We need the neck that carries one of two woodpecker heads. Datum: its pivot axis, along Y; Z up the neck, Y outward, mm.

It swings about 80° in a frame slot from Y−6.5 to Y−16.7 on a 4 mm pin, in two bushes (Ø5.94 × 3.2, flanges Ø8 × 0.6, 0.25 play a side). A pushrod acts at Z24 from the outer side; its pin runs in a Ø5.94 × 6.7 bush that stands 0.2 proud at its inner end, where a 7 × 1.8 screw head must stay out of the slot wall's way.

The head's seat is centred at X0.7 Y−7.8 Z92.9, normal (0.12, 0.14, 0.98). Two M3×16 screws, 9 apart along (0.96, −0.27, −0.08), come from below and enter the head by 6.

The bill strikes with 12 N, 93 from the pivot; a stalled drive triples that. The blow pushes the bill back along (0.97, −0.24, 0.07). Outdoors, two a year.

The seat is turned and tilted against the pivot, so this is a twisted shape, made twice a year: a solid ASA print. It prints on edge, so that the layers run along the bar, which is bent at every blow.

The lower part is a bar of 9 × 8.1 mm with two eyes, 12.6 mm across and 8.5 mm thick, which fill the slot less the flanges and play. Just above the upper eye the bending is 12 N × 63 mm = 0.76 N m. The section modulus is 8.1 × 9² / 6 = 109 mm³, or about 102 mm³ with the corners rounded, so this alone makes 7 MPa. The blow also comes 14° from the side and bends the bar sideways with about 0.2 N m, which makes 2 MPa on a modulus of about 92 mm³. At the rounded corner where both add up, the stress is 9 MPa, or 27 MPa if the drive stalls with the head up.

The upper eye has a recess 2 mm deep on its inner side, which takes the screw head. From the knee upward the shank twists to the head's direction. It joins the seat at the rear, so a key reaches both head screws from below. The seat is 10 mm thick, which leaves 6 mm of a 16 mm screw for the head.

CAD program (build123d, mm):

```python
"""Far neck."""

import functools
import math
from build123d import *

NEAR, FAR = -1, 1
STRAP_Z = 121
HINGE_X = 21
HINGE_Z = 19
SLOPE = 36
PIVOT_AT = (34, 22.5, 3)
SPLAY = 17.5
LINK_T = 6.5
NECK_T = 8.5
HEAD_ROOM = 7.6
BUSH_D = 6
BUSH_L = 3.2
FLANGE_T = 0.6
END_PLAY = 0.25
M3_CLEAR = 3.4
LEAD_IN = 0.4
LONG_BUSH_L = 6.7
BUSH_PROUD = 0.2
NECK_OUT = -LINK_T - END_PLAY - FLANGE_T
NECK_IN = NECK_OUT - NECK_T
LEVER = 24
RAISED = -33
ROD_EYE_R = 6.3
NECK_W, KNEE, KNEE_SIZE, KNEE_LEAN = 9, (0, -11.5, 39.5), (15, 11.5), 28
SEAT_AT, SEAT_TILT, SEAT_SCREWS = (59.6, 0, 212.4), 9, (-4.5, 4.5)
SEAT_T, SEAT_W, SEAT_ENDS, BLOCK_X, BLOCK_Y, BLOCK_H = 10, 10, (-9, 8), (15, 27), 5, 14
BASE = Pos(0, 0, STRAP_Z)
HINGE = Pos(HINGE_X, 0, HINGE_Z) * Rot(0, SLOPE, 0)
FRAME = BASE * HINGE
PIVOT = {side: Pos(PIVOT_AT[0], side * PIVOT_AT[1], PIVOT_AT[2]) * Rot(0, 0, side * SPLAY) for side in (NEAR, FAR)}
SEAT = (FRAME * PIVOT[FAR] * Rot(0, RAISED, 0)).inverse() * Pos(SEAT_AT) * Rot(0, SEAT_TILT, 0)  # in the far neck


def at_y(y, within=Location()):
    """The plane square to Y at y, with X to the right and Z up; its normal is -Y."""
    return Plane(within * Plane.XZ.offset(-y).location)


def at_z(z, within=Location()):
    return Plane(within * Pos(0, 0, z))


def discs(plane, d, *centres):
    with BuildSketch(plane) as sketch:
        with Locations(*centres or [(0, 0)]):
            Circle(d / 2)
    return sketch.sketch


def oblong(plane, width, height, radius=0, centre=(0, 0)):
    with BuildSketch(plane) as sketch:
        with Locations(centre):
            RectangleRounded(width, height, radius) if radius else Rectangle(width, height)
    return sketch.sketch


def half_section(*points):
    """A closed outline of (radius, z), to be revolved about Z."""
    with BuildSketch(Plane.XZ) as sketch:
        with BuildLine():
            Polyline(*points, close=True)
        make_face()
    return sketch.sketch


def bores(plane, d, depth, *centres):
    """Holes with a lead-in, which enter at the plane and run along its normal, or against it."""
    r = d / 2
    with BuildPart() as hole:
        revolve(half_section((0, 0), (r + LEAD_IN, 0), (r, math.copysign(LEAD_IN, depth)), (r, depth), (0, depth)), Axis.Z)
    return [plane.location * Pos(*centre) * hole.part for centre in centres or [(0, 0)]]


def soft_slab(sketch, amount, radius):
    """An extrusion whose two rims are rounded."""
    with BuildPart() as slab:
        extrude(sketch, amount=amount)
        ends = slab.faces().sort_by(Axis((0, 0, 0), sketch.faces()[0].normal_at()))
        fillet(ends[0].edges() + ends[-1].edges(), radius)
    return slab.part


@functools.cache
def make_far_neck():
    knee = Plane(Pos(KNEE) * Rot(0, KNEE_LEAN, 0))
    block = (BLOCK_X[1] - BLOCK_X[0], SEAT_W, 2, (sum(BLOCK_X) / 2, BLOCK_Y))
    middle, half = (NECK_IN + NECK_OUT) / 2, SEAT_W / 2
    with BuildPart() as neck:
        # Lever with its two eyes
        extrude(oblong(Plane.XY, NECK_W, NECK_T - 0.4, 1.5, (0, middle)), amount=KNEE[2] + 4)
        add(soft_slab(discs(at_y(NECK_OUT), 2 * ROD_EYE_R), NECK_T, 0.8))
        add(soft_slab(discs(at_y(NECK_OUT), 2 * ROD_EYE_R, (0, LEVER)), NECK_T, 0.8))
        # The shank twists from the lever's direction to the head's
        nose = [oblong(knee.offset(3 * (1 - math.cos(t))), *(s - 6 * (1 - math.sin(t)) for s in KNEE_SIZE), 1 + 2 * math.sin(t)) for t in (0.05, 0.5, 1, math.pi / 2)]
        top = [oblong(at_z(-0.8, SEAT), *block), oblong(at_z(0, SEAT), block[0] - 1.6, block[1] - 1.6, 1.2, block[3])]
        loft([*nose, oblong(at_z(-BLOCK_H, SEAT), *block), *top], ruled=True)
        # Head seat, stepped 5 mm sideways from the top of the shank
        with BuildSketch(Plane(SEAT), mode=Mode.PRIVATE) as seat:
            Polygon((SEAT_ENDS[0], -half), (SEAT_ENDS[1], -half), (BLOCK_X[0] + 2, BLOCK_Y - half + 0.5), (BLOCK_X[0] + 6, BLOCK_Y),
                    (BLOCK_X[0] + 2, BLOCK_Y + half - 0.5), (SEAT_ENDS[1], half), (SEAT_ENDS[0], half), align=None)
            fillet(seat.vertices(), 1.5)
        add(soft_slab(seat.sketch, -SEAT_T, 0.9))
        extrude(discs(Plane(SEAT), M3_CLEAR, *[(x, 0) for x in SEAT_SCREWS]), amount=-SEAT_T, mode=Mode.SUBTRACT)
        add(bores(at_y(NECK_OUT), BUSH_D, NECK_T, (0, 0), (0, LEVER)) + bores(at_y(NECK_IN), BUSH_D, -BUSH_L), mode=Mode.SUBTRACT)
        extrude(discs(at_y(NECK_OUT - LONG_BUSH_L + BUSH_PROUD), HEAD_ROOM, (0, LEVER)), amount=NECK_T, mode=Mode.SUBTRACT)
    return neck.part


result = make_far_neck()
```
